At the back of a robot's cast base, one panel closes the cable opening and carries every connection. Measured across from the centre line and up from the floor, the opening spans ±84 and 28 to 156 mm, with M5 threads in the casting at -88, 0 and 88, at heights 21 and 163; the seat is about 200 wide and ends at 171. Outside go a power socket at (38, 62), cutout 86 x 36, M4 screws 103 x 32 apart; a signal socket at (38, 122), cutout 66 x 36, screws 83 x 32; a battery box at (-58, 108), M4 screws 86 apart vertically and a 20 mm lead hole; and an M14 x 1 air fitting at (-62, 44). Inside go an earth bar, M5 at (-72, 130) and (-10, 130), and a cable bracket, M4 at (-35, 61) and (-35, 75). The panel bonds the earth bar to the casting, sees splashes and hand-pulled plugs, and 1,000 are needed a year.

The panel has to hold screws from both sides and conduct to the casting. That points to steel, zinc-plated so that the contact faces don't rust. S355 plate is laser-cut with both socket windows, the lead hole and six 5.5 mm fixing holes in one pass, then tapped in a jig.

Thickness is 6.35 mm, so that the screws of all fittings thread straight into the plate and no nuts are needed inside the base. An M5 x 16 through the 10 mm earth bar gets seven and a half turns, an M4 x 10 through a 5 mm flange seven, and the M14 x 1 fitting six. The socket screws must not be longer: two of the power socket's stand at 89.5, in front of the casting, and an M4 x 12 would come 0.65 mm out of the plate and hold it off its seat. That makes twelve M4 threads, two M5 and one M14.

The outline is 196 x 156 mm with 8 mm corners, from 14 to 170 mm above the floor. It overlaps the opening by 14 mm all round, which puts the fixing screws outside the opening, with 7 mm or more from their centres to the edge. Between the two windows 24 mm of plate remain, and the socket screws stand 8.5 mm beside the windows.

The model, in FreeCAD:

```python
"""Connector plate, drawn flat: x across from the centre line, y up from the floor, z from the outer face into the base.

Seen from outside, +x is to the left.
"""

import FreeCAD as App
import Part
from FreeCAD import Vector

CLEARANCE = {2.5: 2.9, 3: 3.4, 4: 4.5, 5: 5.5, 6: 6.6, 8: 9, 10: 11, 12: 13.5}


def grid(us, vs):
    return [(u, v) for u in us for v in vs]


BRACKET_HOLES = [(23, -7), (23, 7)]

PLATE_T, PLATE = 6.35, (-98, 98, 14, 170, 8)
PLATE_BOLTS = grid((-88, 0, 88), (21, 163))
POWER_INLET = ((38, 62), grid((-51.5, 51.5), (-16, 16)), (86, 36))  # at, holes, cutout
SIGNAL_INLET = ((38, 122), grid((-41.5, 41.5), (-16, 16)), (66, 36))
INLETS = [POWER_INLET, SIGNAL_INLET]
SOCKET_BOLTS = [(at[0] + u, at[1] + v) for at, holes, cutout in INLETS for u, v in holes]
BATTERY_AT = (-58, 108)
BATTERY_HOLE = 20
BATTERY_BOLTS = [(BATTERY_AT[0], BATTERY_AT[1] + v) for v in (-43, 43)]
AIR_INLET, AIR_INLET_D = (-62, 44), 14
EARTH_BAR_AT = (-41, 130)
EARTH_BAR_HOLES = grid((-31, 31), (0,))
EARTH_BOLTS = [(EARTH_BAR_AT[0] + u, EARTH_BAR_AT[1]) for u, _ in EARTH_BAR_HOLES]  # they bond the bar to the frame
BASE_BRACKET = (-12, 68)
BASE_BRACKET_BOLTS = [(BASE_BRACKET[0] - u, BASE_BRACKET[1] - v) for u, v in BRACKET_HOLES]  # the bracket is turned by 180 degrees
PLATE_HOLES = [(CLEARANCE[5], PLATE_BOLTS), (BATTERY_HOLE, [BATTERY_AT])]
PLATE_WINDOWS = [(y - w / 2, y + w / 2, z - h / 2, z + h / 2, 2) for (y, z), _, (w, h) in INLETS]
PLATE_CUTS = [
    (4, SOCKET_BOLTS + BATTERY_BOLTS + BASE_BRACKET_BOLTS),  # screws
    (5, EARTH_BOLTS),  # earth screws
    (AIR_INLET_D, [AIR_INLET]),  # air inlet
]


def prism(u0, u1, v0, v1, radius, start, end):
    """A block from start to end along z, with rounded upright edges."""
    block = Part.makeBox(u1 - u0, v1 - v0, end - start, Vector(u0, v0, start))
    upright = [e for e in block.Edges if abs(e.tangentAt(e.FirstParameter).z) > 0.9]
    return block.makeFillet(radius, upright)


plate = prism(*PLATE, 0, PLATE_T)
cutters = [prism(*window, -1, PLATE_T + 1) for window in PLATE_WINDOWS]
for d, points in PLATE_HOLES + PLATE_CUTS:
    for x, y in points:
        cutters.append(Part.makeCylinder(d / 2, PLATE_T + 2, Vector(x, y, -1)))

result = plate.cut(cutters)
Part.show(result)
```
